- Lower flange of a cross tie that joins a shuttle's two wheel carriers. Hydraulic rods push it down and draw it up, and guide posts stand on it.
- Datum: shuttle's centreline, tie's middle plane, the foot's top face. "Inward" is toward the shuttle's middle.
- Tie: 20 thick, 36 high, from carrier to carrier; the carriers' plates begin at ±417 and stand on the foot's ends.
- Two rods at ±337, 46 inward, 4.6 kN each. Their ends have flats 11 apart on a 15 mm spigot and must be free to shift, but not turn.
- Two posts at ±331, 32 outward, with flanges 35.97 across; one may see 226 N m.
- The wheels push up at ±472.
- A floor sinks past the inner edge: 20 inward up to ±298, 72 inward beyond. An end plate sinks past 66 outward.
- The rail lies 24 below.
- Two in each shuttle, 400 a year.

The wheels push up 135 mm outside the rods, so tie and foot must bend together: 4.6 kN × 135 mm = 0.62 kN m. A flat plate of 12 mm S355, unbroken from carrier to carrier, makes a T with the tie and brings the stress to about 62 MPa. It leaves 12 mm to the rail.

The sinking floor sets the outline. Between the rods the plate is 71 mm wide and passes the floor by 3 mm. At its ends it widens to 122 mm to reach under the rods, with 10 mm radii in the corners.

Each rod stands on a 24 mm spot face over a slot of 21 × 12 mm. The slot lets the spigot shift but holds its flats while the screw is turned from below. Each post's flange sits in a 36 mm recess, 2 mm deep, over a countersunk M12 hole. The outline is laser-cut; these seats are cut after welding, both feet in one set-up.

The part in CadQuery (millimetres):

```python
"""Foot. The tie's flange, unbroken from carrier to carrier. Rods and posts stand on its wide ends.

The origin is the shuttle's middle, at the height of the foot's underside: the tie's middle plane is y = 377, outward is +y, and the top face is z = 12.
"""

import cadquery as cq

SEAT_CUT = 2
FOOT_T = 12
FOOT_X0 = 311
FOOT_X1 = 423
FOOT_R = 10
FOOT_TOE, FOOT_WAIST, FOOT_HEEL = 309, 360, 431  # y of its inner edge at the ends and between them, and of its outer edge
RAM_X = 335
CHANGE_Y = 331
POST_X = 331
CHANGE_GUIDE_Y = 409
CHANGE_X = RAM_X + SEAT_CUT
ROD_SLOT = (21, 12)
PILOT, PILOT_DEEP = 36, 2  # the foot's recess for the flange of a carrier post
POST_M = 12
FOOT_BORE = (22, 6.5)
SPOT = 0.5
ROD_SPOT = 24
CLEARANCE = {3: 3.4, 4: 4.5, 5: 5.5, 6: 6.6, 8: 9, 12: 13.5}
SUNK_HEAD = 2.24  # ISO 10642: times the thread


def pair_of(at, pitch):
    return [(at[0] - pitch / 2, at[1]), (at[0] + pitch / 2, at[1])]


LEAD_IN = 0.6
FOOT_RODS, FOOT_POSTS = pair_of((0, CHANGE_Y), 2 * CHANGE_X), pair_of((0, CHANGE_GUIDE_Y), 2 * POST_X)

foot = (
    cq.Workplane("XY")
    .polyline([
        (-FOOT_X1, FOOT_TOE),
        (-FOOT_X0, FOOT_TOE),
        (-FOOT_X0, FOOT_WAIST),
        (FOOT_X0, FOOT_WAIST),
        (FOOT_X0, FOOT_TOE),
        (FOOT_X1, FOOT_TOE),
        (FOOT_X1, FOOT_HEEL),
        (-FOOT_X1, FOOT_HEEL),
    ])
    .close()
    .extrude(FOOT_T)
    .edges("|Z").edges(">>Y[1]").fillet(FOOT_R)
)

# rods: a spot face on top, a slot through, a bore from below
foot = (
    foot.faces(">Z").workplane(origin=(0, 0, FOOT_T))
    .pushPoints(FOOT_RODS).circle(ROD_SPOT / 2).cutBlind(-SPOT)
    .pushPoints(FOOT_RODS).slot2D(*ROD_SLOT).cutThruAll()
)
bore_d, bore_deep = FOOT_BORE
foot = foot.cut(cq.Workplane("XY").pushPoints(FOOT_RODS).circle(bore_d / 2).extrude(bore_deep))

# posts: a recess on top with a lead-in, a countersunk screw from below
foot = (
    foot.faces(">Z").workplane(origin=(0, 0, FOOT_T))
    .pushPoints(FOOT_POSTS).circle(PILOT / 2).cutBlind(-PILOT_DEEP)
    .faces(">Z").edges(cq.selectors.RadiusNthSelector(-1)).chamfer(LEAD_IN)
    .copyWorkplane(cq.Workplane("YX"))  # faces down, with x and y swapped
    .pushPoints([(y, x) for x, y in FOOT_POSTS])
    .cskHole(CLEARANCE[POST_M], SUNK_HEAD * POST_M, 90)
)

result = foot
```
